Fitters setting up a welding robot look for small marks at the shoulder and elbow that show roughly where each joint's home position is. Four are needed per robot, 6,000 a year. Each is held by one M4 screw on a milled face of a painted casting. On the tightest faces the nearest edge is 9 mm from the screw's centre, and one face is a round recess 25 mm across. The marks carry no load, but they must stay easy to see for years among spatter and grinding dust, and hands brush past them.

A square plate gives a straight edge to sight along. At the shoulder the edges of the two plates line up at home. At the elbow the two screws lie 40 mm apart sideways and 34 mm in height, so there home is where the edges run parallel. One screw does not fix a plate's angle, so each plate is held square to its casting while the screw is tightened. At 16 mm it reaches 8 mm from the screw, inside the 9 mm limit, and its corners still lie within the 25 mm recess. One size then serves all four places.

It is laser-cut from 1.5 mm stainless 304, which needs no coat and stays bright against the paint. A 4.5 mm hole in the middle takes the M4 screw. The corners have a 1.5 mm radius and the pieces are tumbled, so no sharp edge meets a hand. Exact zeroing needs something better than a sight mark, so the plate has no close tolerance.

The part in build123d (millimetres):

```python
"""Zero plate."""

import math
from typing import NamedTuple
from build123d import *

CLEAR = {3: 3.4, 4: 4.5, 5: 5.5, 6: 6.6, 8: 9, 10: 11, 12: 13.5}


def point(axis, at, u=0, v=0):
    """The point that lies at a station of an axis, with the other two coordinates in the order x, y, z."""
    return Vector({"X": (at, u, v), "Y": (u, at, v), "Z": (u, v, at)}[axis])


def polar(r, angle, centre=(0, 0)):
    return centre[0] + r * math.cos(math.radians(angle)), centre[1] + r * math.sin(math.radians(angle))


class Round(NamedTuple):
    """An arc of an outline by its centre; a negative radius is hollow."""
    u: float
    v: float
    r: float


def normals(rounds):
    """The outward normal of the tangent from each arc to the next."""
    turns = [math.atan2(b.v - a.v, b.u - a.u) - math.acos((a.r - b.r) / math.dist(a[:2], b[:2])) for a, b in zip(rounds, rounds[1:] + rounds[:1])]
    return [(math.cos(t), math.sin(t)) for t in turns]


def outline(*items):
    """Arcs joined by tangents, anticlockwise. An item is a Round, or a corner (u, v, fillet radius)."""
    ways, rounds = normals([i if isinstance(i, Round) else Round(i[0], i[1], 0) for i in items]), []
    for k, item in enumerate(items):
        (a, b), (c, d) = ways[k - 1], ways[k]
        r = math.copysign(item[2], a * d - b * c)
        back = 0 if isinstance(item, Round) else r / (1 + a * c + b * d)
        rounds.append(item if isinstance(item, Round) else Round(item[0] - back * (a + c), item[1] - back * (b + d), r))
    return tuple(rounds)


def oblong(u0, u1, v0, v1, r):
    return outline((u0, v0, r), (u1, v0, r), (u1, v1, r), (u0, v1, r))


def arcs(rounds):
    """Start, middle, end and radius of each arc of an outline."""
    ways, found = normals(rounds), []
    for k, (u, v, r) in enumerate(rounds):
        t0, t1 = (math.degrees(math.atan2(n[1], n[0])) for n in (ways[k - 1], ways[k]))
        turn = (t1 - t0) % 360 if r > 0 else -((t0 - t1) % 360)
        found.append((*(polar(r, t0 + turn * f, (u, v)) for f in (0, 0.5, 1)), r))
    return found


def facing(axis, at, out=1, spot=(0, 0), turn=0):
    """The place of a piece whose z points along an axis."""
    across = {"X": (0, 1, 0), "Y": (1, 0, 0), "Z": (1, 0, 0)}[axis]
    return Plane(point(axis, at, *spot), across, point(axis, out)).location * Rot(0, 0, turn)


ZERO_PLATE = oblong(-8, 8, -8, 8, 1.5)
ZERO_PLATE_T = 1.5


def profile(axis, at, rounds):
    """The sketch of an outline at a station."""
    if len(rounds) == 1:
        return Face(Wire.make_circle(rounds[0].r, Plane(facing(axis, at, 1, rounds[0][:2], 37))))
    spots = [[point(axis, at, *p) for p in arc[:3]] for arc in arcs(rounds)]
    return Face(Wire([e for a, b in zip(spots, spots[1:] + spots[:1]) for e in (Edge.make_three_point_arc(*a), Edge.make_line(a[2], b[0]))]))


with BuildPart() as plate:
    extrude(profile("Z", 0, ZERO_PLATE), ZERO_PLATE_T, (0, 0, 1))
    Hole(CLEAR[4] / 2)

result = plate.part
```
